Rain runs back over a drone's hatch and must not enter at its rear edge. Design the seal for that gap, 40 a year.

- The hatch carries a hoop with a flat rear face at station 385 mm from the nose. The wall it closes against is flat, at station 386.
- The body's outline there is 213 mm wide at height 196 and rises to a spine at height 301. The hoop's outer edge runs 1.65 mm inside this outline, and the hoop is 7 mm deep.
- The hoop's feet end at height 234.3. A flat foam seal along the hatch's sides has its free top at 234.
- Two 4 mm catch bolts cross the gap at height 277, 48 mm either side of the centre.
- Two sprung catches hold the hatch shut by hand force, so the seal must be soft.

The gap is 1 mm and the closing force small, so I use soft foam, 1.5 mm thick, which the shut hatch squeezes by a third.

It is one arch cut by laser from flat sheet. A strip bent round the hoop would pucker on its inner edge, and a seal made in lengths would have joints at the top, where the water arrives.

The band is 6.7 mm wide. Its outer edge stays 0.3 mm inside the hoop's, so that it doesn't catch as the hatch goes on. Its inner edge follows the hoop's and clears the catch bolts by about 2 mm. The feet run down to height 233, 1.3 mm past the hoop, so that they press 1 mm into the flat seal. Feet that ended at its free top, at 234, would only touch it and squeeze nothing, and rain could creep in at both corners.

The model, in OpenSCAD:

```openscad
// Arch gasket, drawn flat: x is across, y is the height, and z runs aft from the hoop's rear face at station 385.

$fn = 96;
eps = 0.01;

HULL = 1.5;
BOND = 0.15;  // glue line
PLAY = 0.3;  // between pieces that part in the field
// station, half width, low, mid, high, and the powers above and below mid
FUSELAGE = [
    [0, 5, 190, 195, 200, 2, 2],
    [20, 26, 171, 195, 219, 2, 2.1],
    [65, 59, 146, 195, 247, 2.05, 2.3],
    [150, 94, 121, 195, 277, 2.1, 2.7],
    [220, 107, 113, 195, 291, 2.1, 2.8],
    [300, 110, 110, 195, 299, 2.1, 2.8],
    [425, 104, 110, 197, 301, 2.1, 2.8],
    [540, 92, 118, 203, 296, 2.1, 2.8],
    [660, 71, 138, 208, 287, 2.1, 2.6],
    [750, 58, 153, 208, 277, 2.1, 2.3],
    [940, 42, 170, 208, 256, 2.1, 2.1],
    [1110, 34, 175, 208, 244, 2.1, 2.1],
    [1180, 33, 176, 208, 241, 2.1, 2.1],
    [1240, 25, 178, 208, 237, 2.1, 2.1],
    [1300, 5, 184, 208, 229, 2.1, 2.1],
];
SILL_Z = 232;
GASKET = 2;
FOOT_PRESS = 1;  // how far the feet press into the flat seal
HATCH_END = 386;
ARCH_END = HATCH_END - 1;
ARCH_DEPTH = 7;

// From a to b, leaving at slope p and arriving at slope q, as t goes from 0 to 1.
function hermite(a, b, p, q, t) =
    (1 + 2 * t) * pow(1 - t, 2) * a + t * pow(1 - t, 2) * p
    + t * t * (3 - 2 * t) * b + t * t * (t - 1) * q;

// Slopes of a smooth spline through the points, given those at its ends.
function spline_slopes(points, start, end, c = 0, i = 1) =
    i == len(points) - 1
        ? [start - c * end, end]
        : let (
              k = 1 / (4 - c),
              next = (3 * (points[i + 1] - points[i - 1]) - start) * k,
              rest = spline_slopes(points, next, end, k, i + 1)
          )
          [start - c * rest[0], each rest];

function spline(points, start, end, steps = $fn / 4) =
    let (m = spline_slopes(points, start, end), last = len(points) - 1)
    [
        for (i = [0 : last - 1], k = [0 : steps - 1])
            hermite(points[i], points[i + 1], m[i], m[i + 1], k / steps),
        points[last]
    ];

function rate(rows, i, j) = (rows[i + 1][j] - rows[i][j]) / (rows[i + 1][0] - rows[i][0]);

function row_slope(rows, i, j) =
    i == 0 ? rate(rows, 0, j)
    : i == len(rows) - 1 ? rate(rows, i - 1, j)
    : let (
          g = rows[i][0] - rows[i - 1][0],
          h = rows[i + 1][0] - rows[i][0],
          p = rate(rows, i - 1, j),
          q = rate(rows, i, j)
      )
      p * q > 0 ? 3 * (g + h) / ((2 * h + g) / p + (h + 2 * g) / q) : 0;

// The other columns at v, on smooth curves through the rows that never overshoot them.
function curve(rows, v) =
    let (
        k = len([for (i = [1 : len(rows) - 2]) if (rows[i][0] <= v) i]),
        h = rows[k + 1][0] - rows[k][0],
        t = (v - rows[k][0]) / h
    )
    [
        for (j = [1 : len(rows[0]) - 1])
            hermite(rows[k][j], rows[k + 1][j],
                    h * row_slope(rows, k, j), h * row_slope(rows, k + 1, j), t)
    ];

// A point on the upper half of a section.
function round_point(rows, s, turn) =
    let (
        row = curve(rows, s),
        half = row[0],
        mid = row[2],
        high = row[3],
        power = row[4],
        c = cos(turn),
        n = sin(turn),
        r = pow(pow(abs(c), power) + pow(abs(n), power), -1 / power)
    )
    [half * r * c, mid + (high - mid) * r * n];

// The upper half of a section from right to left, inset square to the surface.
function round_half(rows, s, inset = 0, count = 12) = [
    for (k = [0 : count])
        let (
            turn = 180 * k / count,
            run = round_point(rows, s, turn + 0.005) - round_point(rows, s, turn - 0.005),
            across = [run[1], k > 0 && k < count ? -run[0] : 0],
            normal = across / norm(across),
            slope = (round_point(rows, s + 0.5, turn) - round_point(rows, s - 0.5, turn)) * normal
        )
        round_point(rows, s, turn) - normal * inset * norm([1, slope])
];

// The upper half of a section as a flat face: x across, y up.
module hull_face(s, inset) {
    points = round_half(FUSELAGE, s, inset);
    step = norm(points[1] - points[0]);
    polygon(spline(points, [0, step], [0, -step]));
}

module window(x0, x1, y0, y1) {
    translate([x0, y0])
        square([x1 - x0, y1 - y0]);
}

linear_extrude(height = 1.5 * (HATCH_END - ARCH_END))
    difference() {
        hull_face(HATCH_END, HULL + BOND + PLAY);
        hull_face(HATCH_END, HULL + BOND + ARCH_DEPTH);
        window(-150, 150, 0, SILL_Z + GASKET - FOOT_PRESS);
    }
```
